Ten roller pins lie in open slots on the face of a wheel disc. Your part covers the slots and keeps the pins in. There are eight in a robot, 160 a year.

Datum is the wheel's axis and the disc's face. The pins are 5 mm in diameter and 28 mm long, lie flush with that face, tangential at radius 50 and 36° apart. Each carries a roller 20 mm in diameter, which stands out past the face and turns in a disc window 21 mm wide, open outward from radius 39. The disc ends at radius 57; the rollers touch the floor at 60. The rollers' thrust washers must bear on the disc alone.

A hub spigot of 30 mm passes through the middle. Five M4 threads in the hub lie at radius 28, midway between rollers.

Floor joints push a roller along the axle with up to 300 N. The push can come near one end of the roller, so that one pin end takes 270 N.

The part must hold down twenty pin ends and let ten rollers through, so it is a star: ten fingers between ten open windows, out to radius 57 like the disc. It is flat, and is laser-cut and tumbled.

The windows are 21.8 mm wide, 0.4 mm back from the disc's on each side, to keep the washers off the retainer. The screws alone don't ensure that: disc and retainer each have 0.25 mm of play round them, so the two can turn 0.5 × 50 / 28 = 0.9 mm against each other at the pins. Before the screws are tightened, the retainer must be turned until the disc's edges show equally on both sides of every roller. Each pin then reaches about 3 mm under a finger.

A finger is narrowest at its root, 4.7 mm between the windows' 2.5 mm corner radii. The pin end presses about 9.3 mm further out. With 270 N and a thickness of 4 mm, the bending stress is 270 × 9.3 / (4.7 × 4² / 6) = 200 MPa. 7075-T6 yields near 500 MPa, so it has the margin that a soft sheet would lack.

The 30.4 mm bore clears the spigot, since the disc does the centring. Five 4.5 mm holes take the M4 screws.

The model, in FreeCAD:

```python
"""Pin retainer."""

import math
import FreeCAD as App
import Part
from FreeCAD import Vector

CLEAR = {3: 3.4, 4: 4.5, 5: 5.5}
WHEEL_R = 60
ROLLERS = 10
DISC_R = 57
RETAINER_T = 4
WINDOW_W, WINDOW_ROOT, WINDOW_R, SPOKE_R = 21, 39, 2.5, 1
RETAINER_WINDOW = WINDOW_W + 0.8  # only the milled disc bears on the washers
WHEEL_SCREW_R, WHEEL_SCREWS, RETAINER_HOLE = 28, 5, 12
SPIGOT_D = 30
ROLLER_STEP = 360 / ROLLERS
Z = Vector(0, 0, 1)
DISC_SCREWS = [App.Rotation(Z, ROLLER_STEP / 2 + 360 / WHEEL_SCREWS * i).multVec(Vector(WHEEL_SCREW_R, 0, 0)) for i in range(WHEEL_SCREWS)]
DISC_HOLES = [App.Rotation(Z, ROLLER_STEP).multVec(screw) for screw in DISC_SCREWS]


def star(window, hole, thickness):
    """A row's spokes, with a window for each roller."""
    cutter = Part.makeBox(WHEEL_R / 2, window, thickness, Vector(WINDOW_ROOT, -window / 2, 0))
    corners = [e for e in cutter.Edges if e.BoundBox.ZLength > thickness / 2]
    cutter = cutter.makeFillet(WINDOW_R, corners)
    windows = [cutter.rotated(Vector(0, 0, 0), Z, ROLLER_STEP * i) for i in range(ROLLERS)]
    spokes = Part.makeCylinder(DISC_R, thickness).cut(windows)
    tips = [e for e in spokes.Edges
            if e.BoundBox.ZLength > thickness / 2
            and math.hypot(e.CenterOfMass.x, e.CenterOfMass.y) > DISC_R - 0.1]
    spokes = spokes.makeFillet(SPOKE_R, tips)
    holes = [Part.makeCylinder(CLEAR[4] / 2, thickness, p) for p in DISC_SCREWS]
    holes += [Part.makeCylinder(hole / 2, thickness, p) for p in DISC_HOLES]
    return spokes.cut(holes)


retainer = star(RETAINER_WINDOW, RETAINER_HOLE, RETAINER_T)
retainer = retainer.cut(Part.makeCylinder(SPIGOT_D / 2 + 0.2, RETAINER_T))

result = retainer
Part.show(result)
```
